A toy's propeller runs above a latticed floor, and under that floor turns an open-work finger cap. Anything poked through the cap could reach the blades, so a guard is needed on top of the floor. It should look black from below and let some air pass.

Heights are from the floor's upper face; angles are from one of its mounting holes.
- Floor: 0.9 mm thick, solid to radius 10 mm, then open to 17.4 mm between eight spokes.
- Each spoke has a 0.8 mm rib on top, at 22.5° and every 45°. It rises from 1.1 mm at radius 4.6 mm to 2.5 mm at 14.5 mm.
- Four 2.8 mm holes on radius 7.7 mm, every 90°.
- Under the floor the ribs run on, 0.8 mm wide and down to 2.8 mm below the datum, and a ring from radius 4.4 to 5.5 mm, just as deep, ties them together.
- Cap's openings reach radius 13.1 mm; its spokes turn 3.5 mm below the datum.
- Propeller hub, radius 4.3 mm, at 4.7 mm; blades above 5.3 mm. The floor may rise 2.2 mm toward them.
- Air load under 0.1 N.
- 200,000 pieces a year.

The ribs are the difficulty: a flat disc lying on top of them would come close to the blades and leave a gap at its edge. So I make a shallow dome, 0.8 mm thick and 26 mm across. Inside 6.5 mm radius it rests on the ribs; outside, 1.2 mm slots let the ribs through and the disc slopes down to 0.3 mm above the floor. Its highest point is at 2.2 mm, which leaves about 3 mm under the blades.

The centre is open to 4.8 mm radius, so no part of the disc lies under the propeller's hub. Between the ribs are eight curved vents, only 1.6 mm wide.

Black PP, injection moulded, needs no paint. Four 2.6 mm pins pass through the floor and are heat-staked into heads of 3.3 × 0.5 mm, so there are no screws to buy or to come loose near the propeller. The pins have a 1.2 mm bore, which keeps their walls at 0.7 mm, close to the disc's own thickness.

CAD program (build123d, mm):

```python
"""Guard disc."""

import functools
from build123d import *

SIDES = 8
SIDE_ANGLE = 360 / SIDES
CORNER_ANGLE = SIDE_ANGLE / 2
RIM = 37  # axis to the flats of the rim
FLOOR_Z = 5.8
BOWL_WALL = 0.9
FLOOR_RIB = [(4.6, 7.8), (14.5, 9.2), (24, 7.8), (30, 8), (33.4, 9.8), (35.5, 14.8), (RIM, 14.8)]  # upper edge of each rib on the floor: radius, and height on the scale on which the floor's underside is at FLOOR_Z
DISC_R = 13
DISC_T = 0.8
DISC_CREST = 6.5  # inside this radius the disc lies on the ribs; outside it slopes down between them
DISC_EDGE = 0.3  # its rim's underside, above the floor
DISC_SLOT_W = 1.2  # for each rib
DISC_HOLE_R = 4.8  # leaves room under the propeller's hub
DISC_VENT = (10.6, 1.6, 18)  # one between each two ribs: circle, width, length in degrees
STAKES = 4
STAKE_CIRCLE = 7.7  # leaves the staking tip room between the ribs and their ring
STAKE = (2.6, 1.2)  # a hollow pin of the guard disc: outside, bore
STAKE_HEAD = (3.3, 0.5)  # diameter, height
PILOT_DRAFT = 0.02  # from foot to top, a pin's radius gains twice this and its bore's loses as much
UP = (Align.CENTER, Align.CENTER, Align.MIN)
DOWN = (Align.CENTER, Align.CENTER, Align.MAX)


def polar(radius, angle, z=0, side=0):
    """The point at this radius and angle, moved anticlockwise by side."""
    return Vector(radius, side, z).rotate(Axis.Z, angle)


def arc(radius, start, length):
    """About the axis, from this angle on for so many degrees."""
    return Edge.make_three_point_arc(*[polar(radius, start + share * length) for share in (0, 0.5, 1)])


def revolved(points, rounds=None):
    """A profile of (radius, height) turned about z; rounds gives the radius at some of its corners."""
    with BuildPart() as turned:
        with BuildSketch(Plane.XZ) as profile:
            Polygon(*points, align=None)
            for index, radius in (rounds or {}).items():
                fillet(profile.vertices().sort_by_distance(points[index])[0], radius)
        revolve(axis=Axis.Z)
    return turned.part


def disc_rows(lift=0):
    """The guard disc's underside, raised by lift: radius, and height above the floor's upper face."""
    (r0, z0), (r1, z1) = FLOOR_RIB[:2]
    on_ribs = [(r, z0 + (z1 - z0) * (r - r0) / (r1 - r0) - FLOOR_Z - BOWL_WALL) for r in (DISC_HOLE_R, DISC_CREST)]
    return [(r, z + lift) for r, z in (*on_ribs, (DISC_R, DISC_EDGE))]


def guard_disc(end, length):
    """A domed ring that shuts the cage behind the open bottom cap. Its pins pass through the floor, and end with this diameter and length."""
    circle, width, span = DISC_VENT
    crest = disc_rows()[1][1]
    pin = BOWL_WALL + crest + DISC_T / 4
    with BuildPart() as disc:
        add(revolved([*disc_rows(), *reversed(disc_rows(DISC_T))]))
        with BuildSketch():
            for k in range(SIDES):
                SlotArc(arc(circle, k * SIDE_ANGLE - span / 2, span), width)
            with PolarLocations(DISC_CREST - 0.2, SIDES, CORNER_ANGLE):
                RectangleRounded(DISC_R, DISC_SLOT_W, 0.2, align=(Align.MIN, Align.CENTER))
        extrude(amount=crest + 2 * DISC_T, mode=Mode.SUBTRACT)
        with Locations((0, 0, -BOWL_WALL)), PolarLocations(STAKE_CIRCLE, STAKES):
            Cone(STAKE[0] / 2, STAKE[0] / 2 + 2 * PILOT_DRAFT, pin, align=UP)
            Cylinder(end / 2, length, align=DOWN)
            Cylinder(STAKE[1] / 2, length, align=DOWN, mode=Mode.SUBTRACT)
            Cone(STAKE[1] / 2, STAKE[1] / 2 - 2 * PILOT_DRAFT, pin + DISC_T, align=UP, mode=Mode.SUBTRACT)
    return disc.part


@functools.cache
def make_guard_disc():
    """With its pins heat-staked."""
    return guard_disc(*STAKE_HEAD)


result = make_guard_disc()
```
